Design a robot joint's housing. Z is the joint's axis, output toward −Z; a port points along +X. Angles start at +X.

- Gear: 110 mm across, entering from −Z and seated at z = −21. Twelve M4 screws on a 102 mm circle reach z = −13.
- Stator: 76 mm across, z = −15 to 6, to be cooled.
- Board carrier: at z = 21, four M2.5 screws, radius 48.5, ±75° and ±165°.
- Brake pin: 5 mm, radius 43, 180°; head seat at z = 9.5, 21 mm deep with its spring.
- Cap: 116 mm across, on a plane through z = 34 rising 23° toward +X. Four M3 screws, radius 52, ±45° and ±135°, in 6.3 mm pegs reaching 2.6 below the plane.
- Port: V-clamp flange, middle at x = 69, 36 tooth pitches, 30° tooth flanks, radii 39.5 to 46, neck 42.8, groove 11 wide, clamp flank 20° to the seam's plane from 2 behind the middle at the rim; wide tooth / gap 42.5° from −Z toward +Y / −Y.
- Turning seal: at z = −62.9.

Peak torque 150 N·m; splashes; 12,000 a year.

Three mouths, a motor seat and many bosses in one hollow body call for a casting. I use A356, gravity die cast round a sand core, heat treated to T6, then turned, milled and powder coated.

The barrel is 116 mm across, like the cap. Its wall is about 3.5 mm, and 3 mm round the gear's bore. An 8 mm floor separates gear and motor, so the M4 screws get 8 mm of thread. At 150 N·m each of the twelve carries 150 / 0.051 / 12 = 245 N.

The stator is bonded into a sleeve 3.5 mm thick that rises from this floor, so its heat flows straight into the outer skin. Posts for the board carrier and bosses for brake pin and cap screws are cast on the inside; machining only faces and drills them.

At the port an 8 mm end wall takes the load from the skin into the narrower neck, and the groove has 1 mm fillets. Gear bore and floor are cut as one datum, since they align the joint.

The model, in build123d:

```python
"""Large housing."""

import functools
import math
from types import SimpleNamespace as Sizes
from build123d import *

SEAM_WIDTH = 11
FLANK, CLAMP_FLANK = 30, 20  # the clamp's flanks are greased, so that it lets go
TOOTH_TIP = 0.7  # above the seam's middle
RIM_HALF = 2  # thickness of a flange at its rim
KEY_TOOTH, KEY_WIDTH, KEY_DEPTH = 4, 8, 1.3  # the wide tooth and its gap, which let a seam mate one way only
SEAM_BORED = 1.6  # depth of the recess inside a cast flange's teeth, from the seam's middle
SEAM_WALL, SEAM_FILLET = 8, 1  # end wall and groove of a cast flange: 54 MPa in the fillet at 150 N m, 33 under the rated load
WIDE = Sizes(radius=57.8, clamp=56.5, screw=51, rim=46, neck=42.8, bore=39.5, cored=34, teeth=36)  # radii
MEDIUM = Sizes(radius=48.3, clamp=47, screw=41.5, rim=36.5, neck=33.3, bore=30, cored=26, teeth=28)  # radii
NECK_LENGTH = 6.7
NECK_R = 36.5
SPIGOT_R = 33.5
NECK_SCREW_AT = 3.55  # from the shoulder
NECK_SCREWS = (22.5, 67.5, 112.5, 157.5, 202.5, 247.5, 292.5, 330)  # the odd one clocks the seam
LIP_BACK = 0.6
LARGE = Sizes(
    name="Large", radius=58, end=-63.5, port=63.5, rim=34, slope=23,
    cap_top=62.5, cap_tilt=6, cap_edge=10, cap_dome=3, cap_screw_r=52, cap_screws=((45, 56, 16), (-45, 56, 16), (135, 45, 35), (-135, 45, 35)),  # angle, seat, length
    wall=3.5, floor=-21, floor_t=8, post_r=48.5, posts=(75, 165, -165, -75), lead_turn=20, way=6,  # housing
    gear_r=55, bolt_r=51, bolts=12, screw=4, bolt_length=35, brim=-29, brim_t=3, cup_r=31.5, race_r=42, roller=3.5,  # strain wave gear, size 25
    spline=-60, spline_top=-48, spline_r=42.5, spline_bolt_r=35.5, spline_bolts=16, spline_bolt_length=25, web=5,  # its output
    bearing="6805", seat_r=12.5, bearing_r=18.5, bearing_w=7, collar_r=14.4, tube_r=8.5, tube_seat=7.5, liner=0.5,  # hollow shaft
    stator_r=38, stack=-15, stack_top=6, winding=5, slots=18, rotor_r=23.5, hub_r=19,  # motor
    star=13.5, star_t=2, star_r=40.5, star_teeth=4, star_seat_r=17.5, friction_t=1, clip_groove_r=16.5, clip_t=1.5, pin_r=43, pin_turn=180,  # brake
    output_pole=1.5, motor_pairs=56, board_r=52.5, pad=(42, 16, 35),  # encoders, board and thermal pad
    sockets={"J1": (-26, 6), "J2": (30, -16), "J3": (30, 15), "J4": (-32, -22), "J5": (-27, -7)})  # to shaft, port, motor, brake and wrists
SMALL = Sizes(
    name="Small", radius=38, end=-52, port=40, rim=23.2, slope=22,
    cap_top=53, cap_tilt=3, cap_edge=7, cap_dome=1.5, cap_screw_r=32, cap_screws=((60, 41.5, 20), (-60, 41.5, 20), (180, 37, 35)),
    wall=3, floor=-20, floor_t=6, post_r=31, posts=(90, 157.5, -157.5, -90), lead_turn=28, way=4.5,  # housing
    gear_r=35, bolt_r=32, bolts=8, screw=3, bolt_length=25, brim=-25.5, brim_t=2.5, cup_r=17.8, race_r=26, roller=2.5,  # strain wave gear, size 14
    spline=-46, spline_top=-39, spline_r=25, spline_bolt_r=22, spline_bolts=8, spline_bolt_length=16, web=4,  # its output
    bearing="6803", seat_r=8.5, bearing_r=13, bearing_w=5, collar_r=9.9, tube_r=6, tube_seat=5.5, liner=0.3,  # hollow shaft
    stator_r=25, stack=-15, stack_top=-1, winding=4, slots=12, rotor_r=15, hub_r=11.5,  # motor
    star=7.5, star_t=1.5, star_r=26, star_teeth=4, star_seat_r=12, friction_t=0.8, clip_groove_r=11.45, clip_t=1.2, pin_r=28.5, pin_turn=-128,  # brake
    output_pole=1.28, motor_pairs=48, board_r=34, pad=(20, 6, 24.5),  # encoders, board and thermal pad
    sockets={"J1": (-22.5, 0), "J2": (17, -16), "J3": (20, 10), "J4": (-7, -24), "J5": (13.5, 0.5)})  # to shaft, port, motor, brake and tool
CAP_PEG, CAP_PEG_DEPTH, CAP_BOSS = 6.3, 2.6, 9.6  # pegs round its screws locate a cap in the housing's bosses and set the gasket's gap
STOCK = 1  # left on cast faces that are machined
GLUE = 0.03
PRESS = 0.02
MOULDED = 0.25
LARGE.preload = Sizes(waves=3, width=3, strip=0.7, room=3.6, press=2.1, newtons=165)  # above the wave generator's thrust of 120 N with 0.55 more room
SMALL.preload = Sizes(waves=3, width=2.3, strip=0.4, room=2.6, press=1.9, newtons=65)  # above its 40 N with 0.7 more
LARGE.drag = Sizes(waves=4, width=5, strip=0.7, room=4, press=1.8, newtons=450)  # between greased bronze washers (friction 0.14) the star wheel slips at 2.5 N m
SMALL.drag = Sizes(waves=4, width=3, strip=0.3, room=2.5, press=2.3, newtons=80)  # and at 0.3 N m
LARGE.steady = Sizes(bought="BEARING 6803", seat_r=8.5, bearing_r=13, bearing_w=5, collar_r=9.9)
SMALL.steady = Sizes(bought="thin ball bearing 6701-ZZ, 12 x 18 x 4", seat_r=6, bearing_r=9, bearing_w=4, collar_r=7)
CABLE_TUBE_WALL = 1
OUTPUT_PAIRS = 32
MOTOR_POLE = 1.2
CODE_RING_T = 2
LARGE.cam_press, SMALL.cam_press, BEARING_PRESS, STEADY_PRESS = PRESS, 0.015, 0.006, 0.004  # on the radius
PLATE_T = 2.5
BOARD_GAP = 3
SENSOR_GAP = 1.5
GUIDE_POST = (2.6, 4.4, 16)
TIE_POST = 5
LARGE.gate, SMALL.gate, GATE_T, GATE_STUB = 4.4, 2.8, 2.3, 0.3  # width and thickness of the board carrier's gate (not this housing's), and the stub that trimming leaves
PIN_D = 5
PIN_LENGTH = 13
PIN_HEAD = 3
SPRING_LENGTH = 8
PLUNGER_REACH = 12.5
for m in (LARGE, SMALL):
    m.room_r = m.radius - m.wall
    m.lip = m.end + LIP_BACK
    m.sleeve_top = m.stack_top + 1.5
    m.pin_seat = m.star - PIN_HEAD - 1
    m.solenoid = m.pin_seat + PIN_HEAD + PLUNGER_REACH
    m.clip = m.star + m.star_t + m.friction_t
    m.drag_seat = m.star - m.friction_t - m.drag.room
    m.flat_r, m.flats = m.clip_groove_r - 0.2, m.drag_seat + 1.5
    m.plate = m.clip + m.clip_t + 3
    m.board = m.plate + PLATE_T + BOARD_GAP
    m.ring_top = m.board - SENSOR_GAP
    m.front_bearing = m.spline - m.bearing_w
    m.rear_bearing = m.floor - 2 - m.preload.room - m.bearing_w
    m.tube_end = m.front_bearing - 1 - m.tube_seat
    m.tube_top = m.ring_top - 0.5 - m.liner
    m.tube_bore = m.tube_r - CABLE_TUBE_WALL
    m.wire_r = m.tube_bore - m.liner
    m.guide_r = m.wire_r + GUIDE_POST[0] + 0.3
    m.hub_top = m.ring_top - CODE_RING_T - 0.5
    m.steady.z = m.hub_top - 0.5 - m.steady.bearing_w
    m.master_r = OUTPUT_PAIRS * m.output_pole / math.pi
    m.track_r = m.motor_pairs * MOTOR_POLE / math.pi
    m.brim_r = m.bolt_r - m.screw
    m.cam_seat_r = m.collar_r - 0.5
    m.hub_seat_r = m.seat_r - 0.5
    m.drag_r = m.star_seat_r + 0.2 + m.drag.width
    m.tie_r = m.board_r - m.way - TIE_POST / 2
    m.ring_seat = m.clip + m.clip_t + 0.5
SEAM_AT = LARGE.port + SEAM_WIDTH / 2
UP = (Align.CENTER, Align.CENTER, Align.MIN)
DOWN = (Align.CENTER, Align.CENTER, Align.MAX)
PORT = Rot(0, 90, 0)  # turns Z onto X


def tan(angle):
    return math.tan(math.radians(angle))


def polar(r, angle, *z):
    return (r * math.cos(math.radians(angle)), r * math.sin(math.radians(angle)), *z)


def evenly(count):
    """Angles of a bolt circle that straddles the X axis."""
    return [(k + 0.5) * 360 / count for k in range(count)]


def lift(z):
    return Pos(0, 0, z)


def spin(angle):
    return Rot(0, 0, angle)


def half_section(points, place=Location(), groove=None):
    """The sketch of an outline (r, z), to be revolved about the Z of its place; the corners at the radius groove are rounded."""
    with BuildSketch(Plane(place * Plane.XZ.location)) as sketch:
        with BuildLine():
            Polyline(*points, close=True)
        make_face()
        if groove:
            fillet(sketch.vertices().filter_by(lambda v: abs(v.X - groove) < 0.01), SEAM_FILLET)
    return sketch.sketch


def ring_outline(inner, outer, low, high):
    return [(inner, low), (outer, low), (outer, high), (inner, high)]


def turned(points):
    with BuildPart() as piece:
        revolve(half_section(points), Axis.Z)
    return piece.part


def holes(r, angles, d, z):
    """The sketch of holes on a circle, at the height z."""
    with BuildSketch(Plane.XY.offset(z)) as sketch:
        with Locations(*[polar(r, a) for a in angles]):
            Circle(d / 2)
    return sketch.sketch


def lugs(r, angles, width, reach, z):
    """The sketch of lugs with a round nose at the radius r, which run out to reach."""
    with BuildSketch(Plane.XY.offset(z)) as sketch:
        with Locations(*[spin(a) * Pos(r, 0) for a in angles]):
            Circle(width / 2)
            Rectangle(reach - r, width, align=(Align.MIN, Align.CENTER))
    return sketch.sketch


def seam_outline(s, z=0, way=1):
    """A toothed flange from its bore over the rim to its neck; its middle lies at z, and it faces +Z or (way -1) -Z."""
    root = RIM_HALF + (s.rim - s.neck) * tan(CLAMP_FLANK)
    return [(s.bore, z + way * TOOTH_TIP, 0), (s.rim, z + way * TOOTH_TIP, 0), (s.rim, z - way * RIM_HALF), (s.neck, z - way * root)]


def seam_stock(s):
    """The same flange as cast."""
    back = -SEAM_WIDTH / 2
    return [(0, back - 1), (s.rim + STOCK, back - 1), (s.rim + STOCK, TOOTH_TIP + STOCK), (0, TOOTH_TIP + STOCK)]


def seam_swarf(s):
    """What the lathe takes off a cast flange."""
    back, out = -SEAM_WIDTH / 2, s.rim + 3
    return [(0, -SEAM_BORED), (s.bore, -SEAM_BORED), *[p[:2] for p in seam_outline(s)], (s.neck, back), (out, back), (out, 3), (0, 3)]


def seam_room(s, room):
    """The core behind a cast flange, where the wall swells into the neck."""
    wall = -SEAM_WIDTH / 2 - SEAM_WALL
    return [(room, wall - 7), (room - 4, wall), (s.cored + 2, wall), (s.cored, wall + 2), (s.cored, 19.5), (0, 19.5)]


def tooth_angles(s):
    """The gaps between the teeth, and the wide gap."""
    pitch = 360 / s.teeth
    return [(k + 0.25) * pitch for k in range(s.teeth) if k != KEY_TOOTH], -(KEY_TOOTH + 0.25) * pitch


def tooth_root(s, r):
    """The roots rise toward the axis, so that the flanks of two like flanges bear along their whole length."""
    return -r * math.sin(math.pi / 2 / s.teeth) * tan(FLANK)


@functools.cache
def tooth_gaps(rim):
    s = WIDE if rim == WIDE.rim else MEDIUM
    angles, key = tooth_angles(s)
    top = TOOTH_TIP + 0.1
    with BuildPart() as gap:
        for r in (s.bore - 1, s.rim + 1):
            half = (top - tooth_root(s, r)) / tan(FLANK)
            with BuildSketch(Plane.YZ.offset(r)):
                Polygon((0, tooth_root(s, r)), (half, top), (-half, top), align=None)
        loft(ruled=True)
    with BuildPart() as gaps:
        with Locations(*map(spin, angles)):
            add(gap.part)
        with Locations(spin(key) * Pos((s.bore + s.rim) / 2, 0, -KEY_DEPTH)):
            Box(s.rim - s.bore + 3, KEY_WIDTH, 3, align=UP)
    return gaps.part


def neck_screw_places(shoulder):
    """The radial screws of a wrist seam, at the faces of their heads; shoulder has its Z along the neck."""
    return [shoulder * spin(a) * Pos(NECK_R, 0, NECK_SCREW_AT) * PORT for a in NECK_SCREWS]


def neck_outline():
    """A wrist neck from the bottom of its bore to its outer shoulder."""
    return [(SPIGOT_R, 0), (SPIGOT_R, NECK_LENGTH - 0.4), (SPIGOT_R + 0.4, NECK_LENGTH), (NECK_R, NECK_LENGTH), (NECK_R, 0)]


def neck_hole():
    return turned([(0, -4), (1.35, -4), (1.35, -1.45), (3.7, 0.9), (0, 0.9)])


def rim_plane(m, above=0):
    """The slanted face that the cap sits on."""
    return Plane((0, 0, m.rim + above), x_dir=(1, 0, tan(m.slope)), z_dir=(-tan(m.slope), 0, 1))


def tee_sections(m):
    """Barrel and port are equally thick. Their blend is tight in the crotch and fades out toward the sides."""
    sections, far = [], m.radius + 35
    for k in range(25):
        half, y = polar(m.radius, -88.5 + 177 * k / 24)
        lower = half / m.radius * (m.port - m.radius - 0.5 + 0.6 * (m.radius - half))
        upper = half / m.radius * (1 + 0.5 * (m.radius - half))
        with BuildSketch(Plane.XZ.offset(-y)) as section:
            with BuildLine():
                Polyline((half + lower, -half), (far, -half), (far, half), (half + upper, half))
                Bezier((half + upper, half), (half, half), (half, half + upper))
                Polyline((half, half + upper), (half, far), (-half, far), (-half, -far), (half, -far), (half, -half - lower))
                Bezier((half, -half - lower), (half, -half), (half + lower, -half))
            make_face()
        sections.append(section.sketch.face())
    return sections


def cap_boss_face(m, angle):
    """Height of the counterbore's floor in a cap screw's boss."""
    return round(m.rim + tan(m.slope) * polar(m.cap_screw_r, angle)[0] - CAP_PEG_DEPTH, 1)


def housing_skin(m, port, rim_stock=0):
    """The outside as cast, still solid."""
    with BuildPart() as skin:
        loft(tee_sections(m))
        split(bisect_by=rim_plane(m, rim_stock), keep=Keep.BOTTOM)
        split(bisect_by=Plane.XY.offset(m.lip - STOCK), keep=Keep.TOP)
        split(bisect_by=Plane.YZ.offset(port), keep=Keep.BOTTOM)
        if m is LARGE:
            revolve(half_section(seam_stock(WIDE), PORT * lift(SEAM_AT)), Axis.X)
        else:
            revolve(half_section(ring_outline(0, NECK_R + STOCK, port - 1, port + NECK_LENGTH + STOCK), PORT), Axis.X)
    return skin.part


def housing_fittings(m):
    """Motor sleeve, posts and bosses inside the barrel."""
    deck, reach = m.floor + m.floor_t - 1, m.radius - 1.5
    with BuildPart() as fittings:
        revolve(half_section(ring_outline(m.stator_r - 3, m.stator_r + m.wall, deck, m.sleeve_top)), Axis.Z)
        extrude(lugs(m.stator_r + 1.5, m.posts, 6, reach, deck), m.sleeve_top - deck)
        extrude(lugs(m.post_r, m.posts, 6, reach, deck), m.plate - 1 - deck)
        extrude(lugs(m.pin_r, [m.pin_turn], 9, reach, deck), m.pin_seat + STOCK - deck)
        for angle, _, _ in m.cap_screws:
            extrude(lugs(m.cap_screw_r, [angle], CAP_BOSS, reach, cap_boss_face(m, angle) - 8), 16)
        split(bisect_by=rim_plane(m), keep=Keep.BOTTOM)
        extrude(holes(m.post_r, m.posts, 6.6, deck), m.plate + STOCK - deck)
    return fittings.part


def housing_core(m, port):
    """The room inside as cast, running out through all three mouths."""
    deck = m.floor + m.floor_t
    room, mouth, wall = m.room_r - 0.3, SPIGOT_R - 2.5, port - m.wall
    if m is LARGE:
        throat = [(r, SEAM_AT + z) for r, z in seam_room(WIDE, room)]
    else:
        throat = [(room, wall - 2), (room - 2, wall), (mouth + 0.5, wall), (mouth, wall + 0.5), (mouth, port + 25), (0, port + 25)]
    with BuildPart() as core:
        revolve(half_section([(0, 0), (room, 0), *throat], PORT), Axis.X)
        with Locations((0, 0, deck)):
            Cylinder(m.radius + 2.5 * (m is LARGE), 60, align=DOWN, mode=Mode.SUBTRACT)
            Cylinder(m.room_r, m.cap_top + 10 - deck, align=UP)
        add(housing_fittings(m), mode=Mode.SUBTRACT)
        revolve(half_section([(0, m.end - 20), (m.gear_r - STOCK, m.end - 20), (m.gear_r - STOCK, m.floor - STOCK), (m.stator_r - 1.5, m.floor - STOCK),
                              (m.stator_r - 1.5, m.plate), (0, m.plate)]), Axis.Z)
    return core.part


def housing_casting(m, port):
    with BuildPart() as casting:
        add(housing_skin(m, port))
        extrude(holes(m.post_r, m.posts, 6.6, 0), m.plate + STOCK)
        add(housing_core(m, port), mode=Mode.SUBTRACT)
    return casting.part


def housing_bore(m):
    seat = m.stator_r + GLUE
    return [(m.gear_r + 0.5, m.lip), (m.gear_r, m.lip + 0.5), (m.gear_r, m.floor), (seat + 0.5, m.floor), (seat, m.floor + 0.5), (seat, m.stack_top)]


m = LARGE
port = LARGE.port

with BuildPart() as piece:
    add(housing_casting(m, port))
    # gear bore and stator seat
    revolve(half_section([(0, m.end - 2), (m.radius + 1, m.end - 2), (m.radius + 1, m.lip), *housing_bore(m), (0, m.stack_top)]), Axis.Z, mode=Mode.SUBTRACT)
    extrude(holes(m.bolt_r, evenly(m.bolts), m.screw, m.floor), m.floor_t + 4, mode=Mode.SUBTRACT)
    # posts, brake pin bore and cap screws
    extrude(holes(m.post_r, m.posts, 8, m.plate), 60, mode=Mode.SUBTRACT)
    extrude(holes(m.post_r, m.posts, 2.5, m.plate), -8, mode=Mode.SUBTRACT)
    extrude(holes(m.pin_r, [m.pin_turn], 10, m.pin_seat), 5, mode=Mode.SUBTRACT)
    extrude(holes(m.pin_r, [m.pin_turn], PIN_D, m.pin_seat), -PIN_LENGTH - SPRING_LENGTH, mode=Mode.SUBTRACT)
    for angle, _, _ in m.cap_screws:
        extrude(holes(m.cap_screw_r, [angle], CAP_PEG + 2 * MOULDED, cap_boss_face(m, angle)), 6, mode=Mode.SUBTRACT)
        extrude(holes(m.cap_screw_r, [angle], 3, cap_boss_face(m, angle)), -11, mode=Mode.SUBTRACT)
    # the port's half of its seam
    if m is LARGE:
        revolve(half_section(seam_swarf(WIDE), PORT * lift(SEAM_AT), WIDE.neck), Axis.X, mode=Mode.SUBTRACT)
        with Locations(PORT * lift(SEAM_AT)):
            add(tooth_gaps(WIDE.rim), mode=Mode.SUBTRACT)
    else:
        revolve(half_section([(0, 0), *neck_outline(), (NECK_R + 1.2, 0), (NECK_R + 1.2, 10), (0, 10)], PORT * lift(port)), Axis.X, mode=Mode.SUBTRACT)
        with Locations(*neck_screw_places(PORT * lift(port))):
            add(neck_hole(), mode=Mode.SUBTRACT)

result = piece.part
```
